- Rear half of the drum by which a toy robot's right thigh swings 10° each way. Datum: hip axis and the leg's middle plane; mm.
- Front half: meets it on the upright plane through the axis. Its 4.2 boss (2.9 outboard, 8.5 up) reaches 1.3 past that plane; its 2.4 pin (4.6 outboard, 6.5 down) reaches 2.5. A 2 x 8 tapping screw, head 3.8, is driven into the boss from behind.
- Fixed nylon tube inside: 18.6 across at 22.3 inboard, tapering 0.5° a side, ending 2.2 inboard. Stop lugs above and below, 4 wide, reach from 22.3 to 19.3 inboard.
- Pelvis wall: 12.5 to 15.15 inboard, hole 22.25. It must hold the leg in.
- Rocker peg: 4.6 across, 19.5 inboard, bearing 11 behind the axis, up to 29 N. It stands on an arm 12.7 behind the axis, and ahead of its bearing point tapers 12° a side to a tip 9.6 behind the axis.
- Two link bars on the tube's end reach 2 outboard and must not slip off. They are 3.6 wide, hang 6.8 ahead of and behind the axis, and run down to the knee.
- Cap: 18.8 across, with a 21.6 x 1.1 flange from 9.5 outboard.
- Thigh roof: 14.3 to 16.7 down, opening 15.2 x 22; both bars and two wires pass.
- 100,000 a year.

This half must turn on a fixed tube, stay in the pelvis and hold the thigh. It is injection moulded in ABS with 1.6 mm walls. Parted through the hip axis, it closes round tube, cap and bars without undercuts.

A 22 mm sleeve runs through the pelvis wall. A 24.8 mm flange behind that wall takes the end thrust. The sleeve's bore is one bearing, with 0.1 mm of play a side. A rib 7.3 mm inboard is the second, so the drum can't rock on the tube. Another rib, 2.3 mm outboard, keeps the bars on their pegs.

At the back the sleeve is thickened to a radius of 12.35 mm round a 4.76 mm slot for the rocker's peg. The slot's mouth flares, as the peg tilts during the swing. Notches in the sleeve's end meet the lugs at 10°.

Below, a hollow neck passes the thigh's roof and spreads into a flange under it. The barrel is 27 mm across and has a groove for the cap.

The model, in CadQuery:

```python
"""Right drum back."""

from math import cos, radians, sin, tan
import cadquery as cq

WALL, RIB = 1.6, 1.3
DRAFT = 1.0
PIN_DRAFT = 0.6
SHUT_OFF = 3
PLAY, SNUG = 0.2, 0.1  # each side of a running fit; of a piece that is trapped
LEAD = 0.3  # the chamfer that leads a peg into its hole
DOWEL_D = 2.4
FAR = 40
LEG_X = 31.5
STRIDE = 10
THIGH_TOP = -14.3
CLEAR_D = 2.3
BOSS_D, SOCKET = 4.2, 1.3
WELL_D, WELL_FLOOR = 4.3, 1.5
GATE_ROOM = 0.5
CARRIER_D = 18.6
CARRIER_DRAFT = 0.5
CARRIER_FLANGE = (-24.5, -22.3, 22, 32.3)  # its two faces from the middle of the leg, its width and its height
CARRIER_LUG = (4, 3)
ROCKER_ARM = 12
ROCKER_PEG = 4.6
ROCKER_R = 11
DRUM_D, DRUM_EDGE = 27, 2
DRUM_IN, DRUM_OUT = -12.2, 12  # its ends, from the middle of the leg
SLEEVE_D = 22
SLEEVE_END = -22
SLEEVE_FLANGE = (-16.9, -15.4, 24.8)  # its two faces and its diameter
DRUM_BEARING = -7.3  # the rib that is the drum's outer bearing
CAP_D, CAP_SEAT = 18.8, 9.5
CAP_FLANGE = (21.6, 1.1)  # diameter and thickness
HIP_NECK = ((0, -10.9), (4.6, -10.7), (7.3, -7), (7.5, 0), (7.3, 7), (4.6, 10.7), (0, 10.9))  # half its section
HIP_NECK_END, HIP_FLANGE, THIGH_ROOF = -18.5, 1.1, 2.4  # the thigh's thick roof sits over the neck's flange
DRUM_SCREW, DRUM_DOWEL = (2.9, 8.5), (4.6, -6.5)  # x and z
BAR_T = 4


def both_sides(half):
    """A whole outline from its right half, which runs from bottom to top."""
    return [*half, *((-u, v) for u, v in reversed(half) if u)]


def inset(points, by):
    """An outline with each side moved inward."""
    moved = []
    for before, here, after in zip([points[-1], *points], points, [*points[1:], points[0]]):
        a = (cq.Vector(*here) - cq.Vector(*before)).normalized()
        b = (cq.Vector(*after) - cq.Vector(*here)).normalized()
        k = by / (1 + a.dot(b))
        moved.append((here[0] - (a.y + b.y) * k, here[1] + (a.x + b.x) * k))
    return moved


def turned(profile):
    """A ring about the drum's axis from its profile of (radius, place along the axis)."""
    return cq.Workplane("XY").polyline([(x, -r) for r, x in profile]).close().revolve(360, (0, 0, 0), (1, 0, 0))


def rod(d, start, end):
    return turned([(0, start), (d / 2, start), (d / 2, end), (0, end)])


def stud(at, profile):
    """A boss or hole square to the seam, from its profile of (radius, depth)."""
    return cq.Workplane("XY", origin=(at[0], 0, at[1])).polyline(profile).close().revolve(360, (0, 0, 0), (0, 1, 0))


def post(at, d):
    """A round boss, d across at the seam, that widens by its draft."""
    return stud(at, [(0, 0), (d / 2, 0), (d / 2 + FAR * tan(radians(PIN_DRAFT)), FAR), (0, FAR)])


def rib(x):
    """A rib that has its outline at the seam and widens toward the root."""
    grow = 2 * DRUM_D * tan(radians(PIN_DRAFT))
    return (
        cq.Workplane("XZ", origin=(x + RIB / 2, DRUM_D, 0))
        .rect(RIB + grow, DRUM_D + grow)
        .extrude(DRUM_D, taper=PIN_DRAFT)
    )


def hip_neck(by, top, bottom):
    column = (
        cq.Workplane("XY", origin=(0, 0, bottom - 1))
        .polyline(inset(both_sides(HIP_NECK), by)).close()
        .extrude(top - bottom + 2)
        .edges("|Z").filter(lambda e: abs(e.Center().x) > 1 and abs(e.Center().y) > 1)
        .fillet(2.5)
    )
    y, step = DRUM_D / 2, DRUM_D / 2 * tan(radians(PIN_DRAFT))
    slab = (
        cq.Workplane("YZ")
        .polyline(both_sides([(0, bottom), (y, bottom + step), (y, top - step), (0, top)][1:3]) if False else
                  [(0, bottom), (y, bottom + step), (y, top - step), (0, top), (-y, top - step), (-y, bottom + step)])
        .close()
        .extrude(FAR, both=True)
    ) if False else (
        cq.Workplane("YZ")
        .polyline([(0, bottom), (y, bottom + step), (y, top - step), (0, top), (-y, top - step), (-y, bottom + step)])
        .close()
        .extrude(FAR, both=True)
    )
    return column.intersect(slab)


def neck_way():
    """Its sides lean, for the mould's halves to shut on."""
    half, y = HIP_NECK[3][0] - 1.5, DRUM_D / 2
    top = half - y * tan(radians(SHUT_OFF))
    wedge = (
        cq.Workplane("XY")
        .polyline(both_sides([(top, -y), (half, 0), (top, y)])).close()
        .extrude(FAR, both=True)
    )
    return hip_neck(1.4, 0, HIP_NECK_END - 1).intersect(wedge)


def carrier_tube(by, start, end):
    """The carrier's drafted outside, grown by a play."""
    r0, r1 = (CARRIER_D / 2 + by - (x - CARRIER_FLANGE[1]) * tan(radians(CARRIER_DRAFT)) for x in (start, end))
    return turned([(0, start), (r0, start), (r1, end), (0, end)])


def drum_room():
    """The room in the barrel, with a groove for the cap's flange and its gate."""
    barrel, rim, groove = DRUM_D / 2 - WALL, CAP_D / 2 + SNUG, CAP_FLANGE[0] / 2 + GATE_ROOM + SNUG
    seat, face = CAP_SEAT - SNUG, CAP_SEAT + CAP_FLANGE[1] + SNUG
    return turned([(0, DRUM_IN + WALL - 0.8), (barrel, DRUM_IN + WALL), (barrel, seat - RIB - 0.15), (rim, seat - RIB), (rim, seat - 0.08), (groove, seat), (groove, face),
                   (rim, face + 0.08), (rim, DRUM_OUT + 1), (0, DRUM_OUT + 1)])


def drum_body():
    sleeve, r, (inner, outer, flange) = SLEEVE_D / 2, DRUM_D / 2, SLEEVE_FLANGE
    barrel = turned([(0, SLEEVE_END - 0.5), (sleeve, SLEEVE_END), (sleeve, inner - 0.08), (flange / 2, inner), (flange / 2, outer), (sleeve, outer + 0.08),
                     (sleeve, DRUM_IN - 0.1), (r - 0.6, DRUM_IN), (r, DRUM_IN + 0.6), (r, DRUM_OUT - DRUM_EDGE), (r - DRUM_EDGE + 0.3, DRUM_OUT - 0.1), (0, DRUM_OUT + 0.5)])
    return (
        barrel
        .union(hip_neck(-0.8, -6, THIGH_TOP + SNUG))
        .union(hip_neck(0, -6, HIP_NECK_END + 0.5))
        .union(hip_neck(-HIP_FLANGE, THIGH_TOP - THIGH_ROOF - PLAY, HIP_NECK_END))
    )


def stop_notch():
    """In the sleeve's end; its flanks meet the carrier's lug."""
    lug, length = CARRIER_LUG
    half, turn, reach = (lug + 0.02) / 2, radians(STRIDE), SLEEVE_D / 2
    edge = [(0, -half / sin(turn)),
            (reach * sin(turn) + half * cos(turn), reach * cos(turn) - half * sin(turn)),
            (1.6 * reach * sin(turn / 2), 1.6 * reach * cos(turn / 2))]
    start, end = SLEEVE_END - 1, CARRIER_FLANGE[1] + length + PLAY
    return (
        cq.Workplane("YZ", origin=(start, 0, 0))
        .polyline(both_sides(edge)).close()
        .extrude(end - start)
        .intersect(rod(SLEEVE_D + PLAY, SLEEVE_END - 2, 0))
    )


def rocker_fork():
    half = ROCKER_PEG / 2 + 2.2
    x0, x1 = SLEEVE_END, SLEEVE_FLANGE[0] + 0.5
    return (
        cq.Workplane("ZX", origin=((x0 + x1) / 2, SLEEVE_D / 4, 0))
        .rect(2 * half, x1 - x0)
        .extrude(SLEEVE_D * 3 / 4, taper=DRAFT)
        .intersect(rod(SLEEVE_FLANGE[2] - SNUG, SLEEVE_END - 1, 0))
    )


def rocker_slot():
    """Its mouth flares, as the rocker's peg tapers."""
    half, flare = ROCKER_PEG / 2 + 0.08, 2 * tan(radians(STRIDE + 2))
    start, end = SLEEVE_END - 2, ROCKER_ARM - LEG_X + ROCKER_PEG / 2 + PLAY
    return (
        cq.Workplane("YZ", origin=(start, 0, 0))
        .polyline([(y, z) for z, y in both_sides([(half, SLEEVE_D / 4), (half, ROCKER_R), (half + flare, ROCKER_R + 2)])])
        .close()
        .extrude(end - start)
    )


def well():
    """The socket for the boss, the hole for the shank and the well for the head."""
    r, floor = BOSS_D / 2 + SNUG, SOCKET + WELL_FLOOR
    return stud(DRUM_SCREW, [(0, -SNUG), (r + LEAD + SNUG, -SNUG), (r, LEAD), (r, SOCKET), (CLEAR_D / 2, SOCKET), (CLEAR_D / 2, floor),
                             (WELL_D / 2, floor), (WELL_D / 2 + (FAR - floor) * tan(radians(PIN_DRAFT)), FAR), (0, FAR)])


def dowel_hole(depth):
    r = (DOWEL_D + 1.5 * SNUG) / 2
    return stud(DRUM_DOWEL, [(0, -SNUG), (r + LEAD + SNUG, -SNUG), (r, LEAD), (r - (depth - LEAD) * tan(radians(PIN_DRAFT)), depth), (0, depth)])


# One rib is the outer bearing on the carrier; a second keeps the bars on their pegs.
inside = (
    rib(DRUM_BEARING - RIB / 2)
    .cut(carrier_tube(SNUG, DRUM_IN, 0))
    .union(rib(BAR_T / 2 + 0.3))
    .union(post(DRUM_SCREW, BOSS_D + 2.4))
    .union(post(DRUM_DOWEL, DOWEL_D + 2.2))
    .intersect(rod(DRUM_D - WALL, DRUM_IN, DRUM_OUT).union(hip_neck(0.7, 0, HIP_NECK_END)))
)

notch = stop_notch()
piece = (
    drum_body()
    .intersect(cq.Workplane("XY").box(400, 200, 400, centered=(True, False, True)))
    .union(rocker_fork())
    .cut(carrier_tube(SNUG, SLEEVE_END - 1, 0))
    .cut(drum_room())
    .cut(neck_way())
    .cut(notch)
    .cut(notch.mirror("XY"))
    .cut(rocker_slot())
    .union(inside)
    .cut(well())
    .cut(dowel_hole(8))
)

result = piece.mirror("YZ")
```
